Hot air at up to 300 °C waits in an upright duct until a hood closes over it; this part keeps the duct's mouth shut until then. It turns on a 6 mm rod. Taking places from the rod's axis, the duct's front wall has its outer face 34 mm in front and its top edge 8 mm above. The mouth runs from 33 to 9.5 mm in front, and the duct is 518 mm wide inside. In front and below, a wall that rises toward the front at 45° passes 8.5 mm from the axis. A striker with a 4 mm toe radius, 20 mm wide, comes down at mid-length on an arc, from 20 mm behind the axis at first touch to 16 mm behind it at the end, and must tilt the part about 38°. The part must fall shut by its own weight, and the blast must not throw it over. 300 are needed a year.

I fold it from 1 mm ferritic stainless sheet, which stands the heat and keeps the part light on its rod. The top plate lies on the duct's front edge. A lip turned down at the front hangs 1.5 mm outside the wall and covers the joint.

The plate reaches 36.5 mm in front of the rod and 19 mm behind it. The rear part gives the striker a surface to slide on: the toe first bears on its rear edge, and from 2° of tilt on its flat top. The longer front puts the centre of gravity about 12.5 mm in front of the rod and 7.6 mm above it, so the flap falls shut from any angle below atan(12.5/7.6), about 59°.

Two folded tabs carry the 6.2 mm rod holes. They are 517 mm apart over their outer faces, 0.5 mm clear of the duct at each end. Each tab ends in a short flat, 8.5 mm below the rod. At 45° these flats land on the sloping wall and stop the flap well before it balances.

The model, in FreeCAD:

```python
"""Flap. The heels of its pivot tabs come down on the duct's sloping wall, so that the blast can't throw it past its balance."""

import math
import FreeCAD as App
import Part
from FreeCAD import Vector

TUB_T = 1
TUB_X = (57, 599)
TUB_Y = (63, 535)
DUCT_X, DUCT_Y, DUCT_TOP = (78, TUB_X[1] - TUB_T), (478, TUB_Y[1] - TUB_T), 903
DUCT_KNEE_Z = 861
FLAP_Y, FLAP_Z, FLAP_ROD_D, FLAP_NOSE, FLAP_TAIL, FLAP_LIP = 512, 895, 6, 35.5, 19, 10
FLAP_TAB_R = 7
FLAP_HEEL = (FLAP_Y - DUCT_Y[1] + FLAP_Z - DUCT_KNEE_Z) / math.sqrt(2)


def outline(*corners):
    """A closed outline through corners (x, y, z), or (x, y, z, radius) where it is rounded."""
    points = [Vector(*corner[:3]) for corner in corners]
    edges, ends = [], []
    for k, corner in enumerate(corners):
        here, radius = points[k], sum(corner[3:])
        back = (points[k - 1] - here).normalize()
        on = (points[(k + 1) % len(points)] - here).normalize()
        half = back.getAngle(on) / 2
        ends.append([here + way * (radius / math.tan(half)) for way in (back, on)])
        if k:
            edges.append(Part.makeLine(ends[k - 1][1], ends[k][0]))
        if radius:
            crown = here + (back + on).normalize() * (radius * (1 / math.sin(half) - 1))
            edges.append(Part.Arc(ends[k][0], crown, ends[k][1]).toShape())
    edges.append(Part.makeLine(ends[-1][1], ends[0][0]))
    return Part.Face(Part.Wire(edges))


half, up, t, r = (DUCT_X[1] - DUCT_X[0]) / 2 - TUB_T - 0.5, DUCT_TOP - FLAP_Z, TUB_T, FLAP_TAB_R

# pivot tabs
# Bends have an inner radius of t
tabs = outline(
    (half, -r, -FLAP_HEEL),
    (half, -r, up + t, 2 * t),
    (-half, -r, up + t, 2 * t),
    (-half, -r, -FLAP_HEEL),
    (t - half, -r, -FLAP_HEEL),
    (t - half, -r, up, t),
    (half - t, -r, up, t),
    (half - t, -r, -FLAP_HEEL),
).extrude(Vector(0, 2 * r, 0))
tabs = tabs.common(outline(
    (-half, -r, 2 * up),
    (-half, -r, -FLAP_HEEL, r + 2),
    (-half, r, -FLAP_HEEL, 1),
    (-half, r, 2 * up),
).extrude(Vector(2 * half, 0, 0)))

sheet = outline(
    (3 - half, -FLAP_NOSE, up - FLAP_LIP),
    (3 - half, -FLAP_NOSE, up, t),
    (3 - half, FLAP_TAIL, up),
    (3 - half, FLAP_TAIL, up + t),
    (3 - half, -FLAP_NOSE - t, up + t, 2 * t),
    (3 - half, -FLAP_NOSE - t, up - FLAP_LIP),
).extrude(Vector(2 * (half - 3), 0, 0))

rod = Part.makeCylinder((FLAP_ROD_D + 0.2) / 2, 2 * half, Vector(-half, 0, 0), Vector(1, 0, 0))

result = tabs.fuse(sheet).cut(rod).removeSplitter()
Part.show(result)
```
